Please design the connection between a hydraulic pump and its electric motor, so that the two shafts line up. From the motor's face as datum, the pump's face is 40 mm away. The motor is 42 mm across and 100 long and weighs 680 g, with a 22 mm pilot 2 mm high and four M3 threads, 5.5 mm deep, on a 29 mm circle. The pump has a 58 mm flange, a 34.95 mm pilot 2 mm high and four M3 threads, 7 mm deep, on a 50 mm circle. On both circles the threads lie at 45° to the vertical. A coupling 16 mm across and 24 long sits with its middle at 22.5 mm; its two radial set screws, 7.5 mm either side of that, are tightened from above after assembly. The motor hangs freely from this joint. Torque is 0.31 N m, 0.6 at most, at 2,000 rpm in a dry hull. We need 40 a year.

Alignment matters more than strength here, so both pilots are bored in one chucking: 35 mm for the pump, 22.05 mm for the motor. That makes it a turned part, in 6061-T6.

The body is 42 mm across like the motor, which leaves a 3.5 mm wall. The overhung motor bends it with only about 0.68 × 9.81 × 0.09 = 0.6 N m, so stress is negligible. The 35 mm bore also lets the motor's screw heads, which reach 34.5 mm across, go in from the open end.

The floor is 4 mm, so M3x8 screws enter the motor by 4 mm, and their heads stay 3.5 mm short of the coupling. The pump's flange is matched at 58 mm, 5 mm thick, and M3x10 screws enter the pump by 5 mm. Their heads clear the body by 1.2 mm. Two 7 mm holes on top, at 15 and 30 mm, lead the key to the coupling's screws.

The model, in FreeCAD:

```python
"""Bell housing. Centres the motor, at z = 0, on the pump. The shafts lie along z, and y is up."""

import math
import FreeCAD as App
import Part
from FreeCAD import Vector

CLEAR = {2: 2.4, 2.5: 2.9, 3: 3.4, 4: 4.5, 5: 5.5, 6: 6.6, 8: 9}  # ISO 273 clearance holes
LEAD_IN = 0.5
ROD_ANGLES = (45, 135, 225, 315)
COUPLING_SCREW = 7.5
PUMP_FLANGE_D = 58
PUMP_PCD = 50
BELL_D, BELL_BORE, BELL_L, BELL_FLANGE_T, BELL_FLOOR = 42, 35, 40, 5, 4
PUMP_COUPLING_Z = 22.5
PUMP_MOTOR_PILOT = 22
PUMP_MOTOR_PCD = 29


def polar(radius, angles):
    return [(radius * math.cos(math.radians(a)), radius * math.sin(math.radians(a))) for a in angles]


def bore(shape, point, d, depth, lead_in=0.0, normal=Vector(0, 0, 1)):
    """Cuts a hole that runs from point against the normal."""
    shape = shape.cut(Part.makeCylinder(d / 2, depth, point, -normal))
    if lead_in:
        shape = shape.cut(Part.makeCone(d / 2 + lead_in, d / 2, lead_in, point, -normal))
    return shape


bell = Part.makeCylinder(BELL_D / 2, BELL_L - BELL_FLANGE_T)
flange = Part.makeCylinder(PUMP_FLANGE_D / 2, BELL_FLANGE_T, Vector(0, 0, BELL_L - BELL_FLANGE_T))
bell = bell.fuse(flange).removeSplitter()

top = Vector(0, 0, BELL_L)
bell = bore(bell, top, BELL_BORE, BELL_L - BELL_FLOOR, LEAD_IN)
bell = bore(bell, top, PUMP_MOTOR_PILOT + 0.05, BELL_L)
for x, y in polar(PUMP_PCD / 2, ROD_ANGLES):
    bell = bore(bell, Vector(x, y, BELL_L), CLEAR[3], BELL_FLANGE_T)
for x, y in polar(PUMP_MOTOR_PCD / 2, ROD_ANGLES):
    bell = bore(bell, Vector(x, y, BELL_FLOOR), CLEAR[3], BELL_FLOOR)
for side in (-1, 1):
    point = Vector(0, PUMP_FLANGE_D / 2, PUMP_COUPLING_Z + side * COUPLING_SCREW)
    bell = bore(bell, point, 7, PUMP_FLANGE_D / 2, normal=Vector(0, 1, 0))  # to the coupling's screws

result = bell.removeSplitter()
Part.show(result)
```
